- Rear half of a drone's fuselage under the wing. Ten a year.
- Datum, mm: centre plane x 0, wing's leading edge y 0, chord plane h 0.
- Adjoining sections: y 97 (132 wide, h -97 to 36), whose 3 mm lip enters 4.2 inside the skin; y 221 (122 wide, h -95 to 36).
- Wings, chord 210, 12% thick, 4% camber, butt at x ±82.
- Carbon sleeve, 10 across, at y 158, h 5.5; bears 52 N up or down.
- Wing's tongue, 9 wide, at y 135, h 1 to 7, reaches in to x ±69; M3 screw from below at x ±74.
- Socket for the wing's plug, 28 x 9, at y 97.5, h 8.
- Frame rails, 2 thick: inner faces x ±36, lower edges h -72.
- Roof hatch, 62 to 63 wide, ends at y 216; a board 60 wide lifts out ahead of y 150.
- Lands on its belly, on grass.

The section joins wing, frame and two neighbours in one piece, which sintered PA12 gives without tooling. The wall is 0.8 mm. A ring frame stiffens each end, 4 mm deep in front and 5 mm behind, and a 3 mm lip at the rear locates the next section.

Wing-shaped stubs run out to x ±82, so each wing butts on a rib. The sleeve's bore is 10.3 mm, through a tube that ties it to the stub's end wall. The tongue's pocket is 9.6 mm wide, with a counterbore below for the screw head.

A floor beam at y 150 carries two shoes, 26 mm long, in which the rails are glued. Three keels, 1.1 mm thick and 6 mm high, back the belly for landing.

Ahead of y 152 the hatch opening has no ledge, which leaves nearly 64 mm for the 60 mm board. A coaming 7 mm deep stiffens the bare rim there. Behind it a ledge carries the lid.

The part in build123d (millimetres):

```python
"""Pod wing rear."""

import math
from functools import cache
from itertools import pairwise
from typing import NamedTuple
from build123d import *

class Foil(NamedTuple):
    """A NACA four-digit section; thickness and camber are shares of the chord."""
    chord: float
    thick: float
    camber: float = 0.0


SIDES = (1, -1)                # left, right
SKIN = 0.72                    # wings and tail
WALL = 0.8                     # fuselage
RIB = 0.9
WIDE_RIM = 3.6
EDGE = 1.0                     # thickness of trailing edges
FIT = 0.3                      # a printed bore over its tube
LEAD = 0.3                     # lead-in of bores
M3_CLEAR = 3.4
WING = Foil(210, 0.12, 0.04)
WING_SEAMS = (82, 257, 435, 505, 680, 750, 926, 963)
ROOT_X = WING_SEAMS[0]
STUB_X = 50                                          # the wing's stubs start here, inside the pod
SPAR_Y = 52
SPAR_D = 12
REAR_SPAR_Y = 158
REAR_SPAR_D = 8
SPAR_H = 8
SLEEVE_WALL = 1
DUCT_Y = (80, 115)                                   # the two webs of the cable duct
STUB_WINDOWS = ((8, 40), (63, 77), (117, 127), (167, 182))
LOCK_X, LOCK_Y, LOCK_H, LOCK_SIZE = 74, 135, 1, (13, 9, 6)                         # the wing's lock tongue
CONNECTOR, CONNECTOR_R, CONNECTOR_PLAY = (28, 9, 12), 2, 0.2                       # a half of the connector at each wing root
POD_ROWS = ((-323, 30, 24, -36, -6, 2, 2), (-270, 47, 30, -62, -9, 2.1, 2.1), (-214, 60, 32, -83, -13, 2.3, 2.3), (-130, 64, 34, -93, -21, 3.2, 3.4),
            (-45, 66, 36, -96, -28, 4, 4.6), (97, 66, 36, -97, -30, 4.3, 4.8), (221, 61, 36, -95, -29, 4.3, 4.8), (250, 58, 36, -93, -28, 4.3, 4.8),
            (298, 51, 35, -88, -26, 4.2, 4.6), (340, 45, 35, -72, -18, 4.3, 4.4), (430, 32, 35, -33, 1, 4, 4), (467, 28, 34, -20, 7, 4, 4),
            (551, 27, 33, -21, 6, 4, 4), (745, 26, 32, -22, 5, 4, 4), (945, 25, 31, -21, 5, 4, 4), (988, 25, 30, -13, 8, 4, 4), (997, 23, 28, -9, 9, 4, 4))
POD_SEAMS = (-323, -214, -17, 97, 221, 298, 467, 503, 551, 745, 988, 997)
FLANGE, SPIGOT, SPIGOT_PLAY = 4, 3, 0.2              # ring frames, and the lip that locates the next section
FLOOR_FRAMES, PLAIN_FRAMES = (-110, -55, 12, 150), (-174, 245, 365, 400)
KEEL, KEEL_X, KEEL_Y = (1.1, 6), (-24, 0, 24), (-174, 298)                         # ribs in the belly, which it lands on
DRAIN_D, DRAIN_X, DRAIN_Y = 3, 12, (-131, -107, -88, -46, 20)
MAIN_HATCH = (-11, 216, 32, 31, 4.5)
HATCH_T, HATCH_PLAY, HATCH_LEDGE, HATCH_FLOOR = 0.9, 0.5, 3.5, 10
LEDGE_DEPTH = 2                                      # of a ledge's underside, under the skin
BAY_Y, COAMING = (4, 152), 8                         # no ledge here: the board comes out
PLY = 2
RAIL_X = 36
RAIL_OUTLINE = ((-178, -60), (-140, -72), (212, -72), (212, -24), (178, 20), (32, 20), (-22, -26), (-178, -26))
LEFT = (1, 0, 0)
AFT = (0, 1, 0)
DUCT_MID = sum(DUCT_Y) / 2


def surface(foil, y, side):
    """Height of the upper (1) or lower (-1) surface, or of the mean line (0), at y behind the leading edge."""
    s = y / foil.chord
    half = 5 * foil.thick * (0.2969 * math.sqrt(s) - 0.126 * s - 0.3516 * s ** 2 + 0.2843 * s ** 3 - 0.1036 * s ** 4)
    mean = foil.camber * (1 - ((s - 0.4) / (0.4 if s < 0.4 else 0.6)) ** 2)
    return foil.chord * (mean + side * half) + side * s * EDGE / 2


def slope(foil, y, side):
    return (surface(foil, y + 0.01, side) - surface(foil, y - 0.01, side)) / 0.02


def half_depth(foil, y):
    return (surface(foil, y, 1) - surface(foil, y, -1)) / 2


@cache
def airfoil(foil, inset=0.0, hinge=None):
    """The section, or what lies inset inside it; with hinge, the control surface behind it with its round nose."""
    end = foil.chord
    while inset and half_depth(foil, end) < inset + 0.4:
        end -= 0.25

    def point(y, side):
        lean = slope(foil, y, side)
        step = side * inset / math.hypot(1, lean)
        return y + lean * step, surface(foil, y, side) - step

    stations = [hinge + (end - hinge) * k / 5 for k in range(6)] if hinge else [end * (1 - math.cos(k * math.pi / 32)) for k in range(1, 17)]
    upper, lower = ([point(y, side) for y in stations] for side in (1, -1))
    if hinge:
        nose = (hinge - half_depth(foil, hinge) + inset, surface(foil, hinge, 0))
        edges = [Edge.make_spline(upper[::-1]), Edge.make_three_point_arc(upper[0], nose, lower[0]), Edge.make_spline(lower)]
    else:
        points = [*upper[::-1], (inset, 0), *lower]
        edges = [Edge.make_spline(points, parameters=list(range(len(points))))]
    return Face(Wire([*edges, Edge.make_line(lower[-1], upper[-1])]))


def bands(face, spans):
    """The parts of a section that lie within the spans of its chord."""
    with BuildSketch() as parts:
        for start, end in spans:
            with Locations(((start + end) / 2, 0)):
                Rectangle(end - start, 100)
        add(face, mode=Mode.INTERSECT)
    return parts.sketch


def block(xs, ys, zs):
    (x0, x1), (y0, y1), (z0, z1) = sorted(xs), sorted(ys), sorted(zs)
    return Solid.make_box(x1 - x0, y1 - y0, z1 - z0, Plane((x0, y0, z0)))


def rod(d, start, end):
    way = Vector(end) - Vector(start)
    return Solid.make_cylinder(d / 2, way.length, Plane(start, z_dir=way))


def bore(d, start, end):
    """A hole with a lead-in at its start."""
    way = Vector(end) - Vector(start)
    return rod(d, start, end).fuse(Solid.make_cone(d / 2 + LEAD, d / 2, LEAD, Plane(start, z_dir=way)))


def about(middle, size):
    return middle - size / 2, middle + size / 2


AILERON_H = surface(WING, REAR_SPAR_Y, 0)


def wing_envelope(xs):
    """Reaches into the middle of the skin: it trims what stands inside the wing."""
    return Solid.extrude(Plane.YZ.offset(xs[0]) * airfoil(WING, SKIN / 2), (xs[1] - xs[0], 0, 0))


def connector_window(near, far):
    """The seat of a connector that mates on z = 0."""
    with BuildPart() as window:
        with BuildSketch(Plane.XY.offset(near)):
            RectangleRounded(CONNECTOR[0] + CONNECTOR_PLAY, CONNECTOR[1] + CONNECTOR_PLAY, CONNECTOR_R)
        extrude(amount=far - near)
    return window.part


def root_connector(side):
    """Its z points from the plug in the wing to the socket in the pod."""
    return Location(Plane((side * ROOT_X, DUCT_MID, SPAR_H), x_dir=AFT, z_dir=(-side, 0, 0)))


def root_plug_window(side):
    return root_connector(side) * connector_window(-CONNECTOR[2], ROOT_X - STUB_X)


@cache
def pod_row(y):
    """The fuselage's sizes at y, on curves that pass through its rows and never overshoot them."""
    rates = [[(v - u) / (b[0] - a[0]) for u, v in zip(a[1:], b[1:])] for a, b in pairwise(POD_ROWS)]
    slopes = [rates[0], *([2 * p * q / (p + q) if p * q > 0 else 0 for p, q in zip(a, b)] for a, b in pairwise(rates)), rates[-1]]
    k = min(max(sum(row[0] <= y for row in POD_ROWS) - 1, 0), len(rates) - 1)
    step = POD_ROWS[k + 1][0] - POD_ROWS[k][0]
    t = (y - POD_ROWS[k][0]) / step
    return [(1 + 2 * t) * (1 - t) ** 2 * a + t * (1 - t) ** 2 * step * p + t * t * (3 - 2 * t) * b + t * t * (t - 1) * step * q
            for a, b, p, q in zip(POD_ROWS[k][1:], POD_ROWS[k + 1][1:], slopes[k], slopes[k + 1])]


def pod_top(y):
    return pod_row(y)[1]


def pod_point(y, angle, inset=0.0):
    """A point of the skin at an angle from the left widest line, or inset inside it."""
    def on_skin(y, angle):
        half, top, bottom, mid, above, below = pod_row(y)
        c, s = math.cos(angle), math.sin(angle)
        high, power = (top - mid, above) if s >= 0 else (mid - bottom, below)
        reach = (abs(c) ** power + abs(s) ** power) ** (-1 / power)
        return Vector(half * reach * c, 0, mid + high * reach * s)

    along = (on_skin(y, angle + 0.001) - on_skin(y, angle - 0.001)).normalized()
    out = Vector(along.Z, 0, -along.X)
    lean = (on_skin(y + 0.5, angle) - on_skin(y - 0.5, angle)).dot(out) if inset < FLANGE / 2 + 0.5 else 0
    return on_skin(y, angle) + Vector(0, y, 0) - out * (inset * math.hypot(1, lean))


@cache
def pod_section(y, inset=0.0):
    halves = []
    for start, way in ((0, 1), (math.pi, -1)):
        points = [pod_point(y, start + k * math.pi / 16, inset) for k in range(17)]
        ends = [Vector(0, 0, way * (points[1] - points[0]).length), Vector(0, 0, -way * (points[1] - points[0]).length)]
        halves.append(Edge.make_spline(points, ends, parameters=list(range(17)), scale=False))
    return Face(Wire(halves))


@cache
def skin(ys, inset=0.0):
    count = max(round((ys[1] - ys[0]) / 22), 2)
    return Solid.make_loft([pod_section(ys[0] + (ys[1] - ys[0]) * k / count, inset).outer_wire() for k in range(count + 1)])


def inside(ys, solid):
    """Trims a boss or a shelf to the middle of the wall."""
    return solid & skin(ys, WALL / 2)


def slab(y0, y1, h=(-150, 100)):
    return block((-100, 100), (y0, y1), h)


def opening(y, inset, y0, y1):
    return Solid.extrude(Pos(0, y0 - y, 0) * pod_section(y, inset), (0, y1 - y0, 0))


def hatch_prism(hatch, grow=0.0):
    y0, y1, front, rear, radius = hatch
    with BuildPart() as prism:
        with BuildSketch(Plane.XY.offset(HATCH_FLOOR)) as plan:
            Polygon((-front - grow, y0 - grow), (front + grow, y0 - grow), (rear + grow, y1 + grow), (-rear - grow, y1 + grow), align=None)
            fillet(plan.vertices(), max(radius + grow, 1))
        extrude(amount=40)
    return prism.part


POD_SPANS = list(pairwise(POD_SEAMS))


def belly(x, y):
    half, _, bottom, mid, _, below = pod_row(y)
    return mid - (mid - bottom) * (1 - abs(x / half) ** below) ** (1 / below)


def keel(x, y0, y1):
    """A rib that stands in the belly's wall; its ends slope down, clear of the spigots."""
    def line(start, end, height):
        return [(y, belly(x, y) + height) for y in (start + (end - start) * k / 8 for k in range(9))]

    foot, crest = line(y0, y1, WALL / 2), line(y1 - 2 * KEEL[1], y0 + 2 * KEEL[1], WALL + KEEL[1])
    with BuildPart() as rib:
        with BuildSketch(Plane.YZ.offset(x)):
            with BuildLine():
                Spline(*foot)
                Polyline(foot[-1], (y1, foot[-1][1] + 2), crest[0])
                Spline(*crest)
                Polyline(crest[-1], (y0, foot[0][1] + 2), foot[0])
            make_face()
        extrude(amount=KEEL[0] / 2, both=True)
    return rib.part


def shell(ys, spigot=False, hatch=None):
    """A section of the fuselage: the wall, a ring frame at each end and between them, and the seat of its hatch."""
    y0, y1 = ys
    frames = [y0, *(y for y in sorted(FLOOR_FRAMES + PLAIN_FRAMES) if y0 < y < y1), y1 - RIB]
    rails = min(h for _, h in RAIL_OUTLINE)
    with BuildPart() as room:
        add(skin(ys, WALL))
        add([slab(y - (y == y0), y + RIB + (y == frames[-1])) for y in frames], mode=Mode.SUBTRACT)
    with BuildPart() as section:
        add(skin(ys))
        add(room.part, mode=Mode.SUBTRACT)
        for y in frames:
            hole = opening(y1, FLANGE + SPIGOT_PLAY + RIB, y - 0.5, y1) if spigot and y == frames[-1] else opening(min(y + RIB, y1) if y > y0 else y0, FLANGE, y - 0.5, y + RIB + 0.5)
            add(hole - slab(y - 2, y + 3, (-150, rails)) if y in FLOOR_FRAMES else hole, mode=Mode.SUBTRACT)
            if y in FLOOR_FRAMES:                    # a floor beam, with two shoes in which the rails are glued
                add(inside(ys, slab(y - 3, y + 4, (rails - 1, rails))))
                for side in SIDES:
                    lug = side * (RAIL_X + PLY + FIT)
                    add(block((side * (RAIL_X - 1), lug + side), about(y, 26), (rails - 1, rails)))
                    add(block((lug, lug + side), about(y, 26), (rails, rails + 3)))
                add([rod(9, (x, y - 1, rails - 8), (x, y + 2, rails - 8)) for x in (-16, 0, 16)], mode=Mode.SUBTRACT)
        if y0 < KEEL_Y[1] and y1 > KEEL_Y[0]:
            add([keel(x, max(y0, KEEL_Y[0]) + RIB / 2, y1 - RIB / 2) for x in KEEL_X])
        for y in DRAIN_Y:
            if y0 < y < y1:
                add([rod(DRAIN_D, (x, y, -110), (x, y, belly(x, y) + 2)) for x in about(0, 2 * DRAIN_X)], mode=Mode.SUBTRACT)
        if spigot:
            add(opening(y1, FLANGE + SPIGOT_PLAY, y1, y1 + SPIGOT) - opening(y1, FLANGE + SPIGOT_PLAY + RIB, y1, y1 + SPIGOT))
        if hatch:
            add(inside(ys, hatch_prism(hatch, 2)) - skin(ys, LEDGE_DEPTH))
            if hatch is MAIN_HATCH:                  # a coaming stiffens the rim where it has no ledge
                add(inside(ys, hatch_prism(hatch, 2) & slab(BAY_Y[0] - 4, BAY_Y[1] + 4, (pod_top(BAY_Y[0]) - COAMING, 50))))
            if y1 < hatch[1]:                        # the spigot gives way to the next section's coaming
                add(hatch_prism(hatch, 2 + FIT) & slab(y1, y1 + SPIGOT + 1), mode=Mode.SUBTRACT)
            add((hatch_prism(hatch, HATCH_PLAY) & slab(y0, y1)) - skin(ys, HATCH_T + 0.05), mode=Mode.SUBTRACT)
            add(hatch_prism(hatch, -HATCH_LEDGE), mode=Mode.SUBTRACT)
        if hatch is MAIN_HATCH:
            add(hatch_prism(hatch, HATCH_PLAY) & slab(*BAY_Y), mode=Mode.SUBTRACT)
    return section.part


SLEEVES = ((SPAR_Y, SPAR_H, SPAR_D + 2 * SLEEVE_WALL), (REAR_SPAR_Y, AILERON_H, REAR_SPAR_D + 2 * SLEEVE_WALL))
ys = POD_SPANS[3]

y0, y1 = ys
with BuildPart() as stub:
    extrude(Plane.YZ.offset(STUB_X) * bands(airfoil(WING), (ys,)), ROOT_X - STUB_X, dir=LEFT)
    extrude(Plane.YZ.offset(STUB_X) * bands(airfoil(WING, WALL), ((y0 + RIB, y1 - RIB),)), ROOT_X - STUB_X - 1.5, dir=LEFT, mode=Mode.SUBTRACT)
    add([rod(d + 2.8, (STUB_X, y, h), (ROOT_X, y, h)) for y, h, d in SLEEVES if y0 < y < y1])
    add(block((ROOT_X - 6, ROOT_X), (max(y0, DUCT_Y[0]), min(y1, DUCT_Y[1])), (-8, 25)) & wing_envelope((STUB_X, ROOT_X)))
    if y0 < LOCK_Y < y1:
        add(block((LOCK_X - 6, ROOT_X), about(LOCK_Y, LOCK_SIZE[1] + 3), (-8, LOCK_H + LOCK_SIZE[2] + 1.5)) & wing_envelope((STUB_X, ROOT_X)))
        add([block((LOCK_X - 6, ROOT_X), about(LOCK_Y, LOCK_SIZE[1] + 2 * FIT), (LOCK_H, LOCK_H + LOCK_SIZE[2] + 2 * FIT)),
             rod(M3_CLEAR, (LOCK_X, LOCK_Y, -8), (LOCK_X, LOCK_Y, LOCK_H)), rod(6.2, (LOCK_X, LOCK_Y, -8), (LOCK_X, LOCK_Y, LOCK_H - 2))], mode=Mode.SUBTRACT)
    extrude(Plane.YZ.offset(ROOT_X - 2) * bands(airfoil(WING, WIDE_RIM), STUB_WINDOWS), 2, dir=LEFT, mode=Mode.SUBTRACT)
    mirror(about=Plane.YZ)
    add(skin(ys, WALL / 2), mode=Mode.SUBTRACT)
with BuildPart() as pod:
    add(shell(ys, True, MAIN_HATCH))
    add(stub.part)
    add([bore(d + FIT, (side * ROOT_X, y, h), (0, y, h)) for y, h, d in SLEEVES if y0 < y < y1 for side in SIDES], mode=Mode.SUBTRACT)
    add([root_plug_window(side) for side in SIDES], mode=Mode.SUBTRACT)

result = pod.part
```
